- Drives a drone's propeller from a small motor, up to 6,500 rpm and 8.6 mN m, without grease.
- Datum: rotor axis; z 0 on the upper bearing's top face, which is flush with the deck of the drone's arm. Inner ring 2 x 3.4.
- Pinion: 11 teeth, module 0.3, 20° pressure angle, profile shift +0.4, 12.0 from the rotor axis, teeth z 0.2 to 3.1.
- Shaft: 2.0 mm, knurled, top at z 3.5. It must take the propeller's 0.69 N lift from this part.
- Cap: inside radius 11.2, roof z 3.5 to 4.5 with a 5.8 hole.
- Propeller: socket from z 5.1 to 9.2, 4.7 round with two flats 3.8 apart at its mouth. A 1.7 x 6 tapping screw comes in from above, its tip at z 4.2.
- Needed: 400,000 a year.

A centre distance of 12 mm at module 0.3 means 80 teeth in all, so this gear has 69 and the ratio is 6.27. Its shift of −0.4 balances the pinion's. The tooth load is small: 8.6 mN m / 10.35 mm = 0.83 N on a 2 mm face. Acetal runs dry at that load, and moulding gives teeth and hub together.

The hub goes up through the cap and ends in two flats that turn the propeller directly. The shaft therefore carries lift and side load but no drive torque. Its bore is 1.96 mm for a press fit. Above the shaft a 1.3 mm pilot takes the propeller's screw.

Below, a 3 mm foot rests on the bearing's inner ring alone and lifts the teeth 0.6 mm off the deck. A 1 mm web with six 3.8 mm holes saves mass. The gate is a ring on the hub, which helps the gear come out round.

The part in FreeCAD (millimetres):

```python
"""Main gear. The rotor axis is z; the upper bearing's top face, z 0 in the brief, lies at z 10 here."""

import math
import FreeCAD as App
import Part
from FreeCAD import Vector

THIN = 1.0
DRAFT = 0.012  # 0.7 degrees
BIG_PILOT = 1.3
MOUNT_Z = 10
DOME_H = 14.5
MODULE = 0.3
GEAR_TEETH = 69
SHIFT = 0.4
BACKLASH = 0.1
GEAR_Z, GEAR_H, GEAR_HUB, GEAR_FLATS, GEAR_HOLES = 10.6, 2, 4.8, 3.7, 6
BEARING_ID = 2
GRIP = 0.04
SHAFT_TOP = 13.5
HUB_Z = 15.1
HUB_WEB = 19.2


def polar(radius, angle, z=0):
    return Vector(radius * math.cos(math.radians(angle)), radius * math.sin(math.radians(angle)), z)


def pin(at, diameter, tip, root, draft=DRAFT):
    """A round boss or cored hole with that diameter at its tip, which widens toward its root."""
    length = abs(root - tip)
    base, way = Vector(*at, tip), Vector(0, 0, root - tip)
    if draft:
        return Part.makeCone(diameter / 2, diameter / 2 + draft * length, length, base, way)
    return Part.makeCylinder(diameter / 2, length, base, way)


def bore(at, diameter, z0, z1):
    return pin(at, diameter, z0, z1, 0)


def mouth(at, diameter, z, way, size=0.25):
    """The lead-in of a hole that opens at z, upward (way 1) or downward (-1)."""
    return pin(at, diameter - size, z - 1.5 * size * way, z, 1)


def gear_outline(teeth, shift, thinner, z):
    """Involute teeth, pressure angle 20 degrees, the first one on +x."""
    angle = math.radians(20)
    pitch = MODULE * teeth / 2
    base, root, tip = pitch * math.cos(angle), pitch - MODULE * (1.25 - shift), pitch + MODULE * (1 + shift)

    def involute(a):
        return math.tan(a) - a

    def half(r):
        thickness = MODULE * (math.pi / 2 + 2 * shift * math.tan(angle)) - thinner
        return math.degrees(thickness / (2 * pitch) + involute(angle) - involute(math.acos(base / r)))

    def at(r, side, k):
        return polar(r, 360 * k / teeth + side * half(r), z)

    middle, edges = (root + tip) / 2, []
    for k in range(teeth):
        edges += [
            Part.Arc(at(root, -1, k), at(middle, -1, k), at(tip, -1, k)).toShape(),
            Part.LineSegment(at(tip, -1, k), at(tip, 1, k)).toShape(),
            Part.Arc(at(tip, 1, k), at(middle, 1, k), at(root, 1, k)).toShape(),
            Part.LineSegment(at(root, 1, k), at(root, -1, (k + 1) % teeth)).toShape(),
        ]
    return Part.Face(Part.Wire(edges))


def hub_drive(z, by=0.0):
    """The two flats that turn the propeller."""
    r, y = GEAR_HUB / 2 - 0.1 - by, GEAR_FLATS / 2 - by
    x = math.sqrt(r**2 - y**2)
    a, b, c, d = Vector(x, -y, z), Vector(x, y, z), Vector(-x, y, z), Vector(-x, -y, z)
    return Part.Wire([
        Part.Arc(a, Vector(r, 0, z), b).toShape(),
        Part.LineSegment(b, c).toShape(),
        Part.Arc(c, Vector(-r, 0, z), d).toShape(),
        Part.LineSegment(d, a).toShape(),
    ])


def make_main_gear():
    rim = MODULE * GEAR_TEETH / 2 - 1.5
    gear = gear_outline(GEAR_TEETH, -SHIFT, 0.7 * BACKLASH, GEAR_Z).extrude(Vector(0, 0, GEAR_H))
    gear = gear.cut(pin((0, 0), 2 * rim, GEAR_Z + THIN, GEAR_Z + GEAR_H, 0.1))
    hub = pin((0, 0), GEAR_HUB, HUB_Z - 0.2, GEAR_Z + THIN)
    foot = pin((0, 0), 3, MOUNT_Z, GEAR_Z, 0.6)
    levels = (HUB_Z - 0.2, 0), (HUB_WEB - 0.3, 0.05), (HUB_WEB, 0.35)
    drive = Part.makeLoft([hub_drive(z, by) for z, by in levels], True, True)
    gear = gear.fuse([hub, foot]).fuse(drive).removeSplitter()
    gear = gear.cut(bore((0, 0), BEARING_ID - GRIP, MOUNT_Z, SHAFT_TOP))
    gear = gear.cut(bore((0, 0), BIG_PILOT, SHAFT_TOP, HUB_WEB))
    gear = gear.cut(mouth((0, 0), BEARING_ID, MOUNT_Z, -1, 0.12))
    holes = [Part.makeCylinder(1.9, DOME_H, polar(6, 360 * k / GEAR_HOLES)) for k in range(GEAR_HOLES)]
    return gear.cut(holes)


result = make_main_gear()
Part.show(result)
```
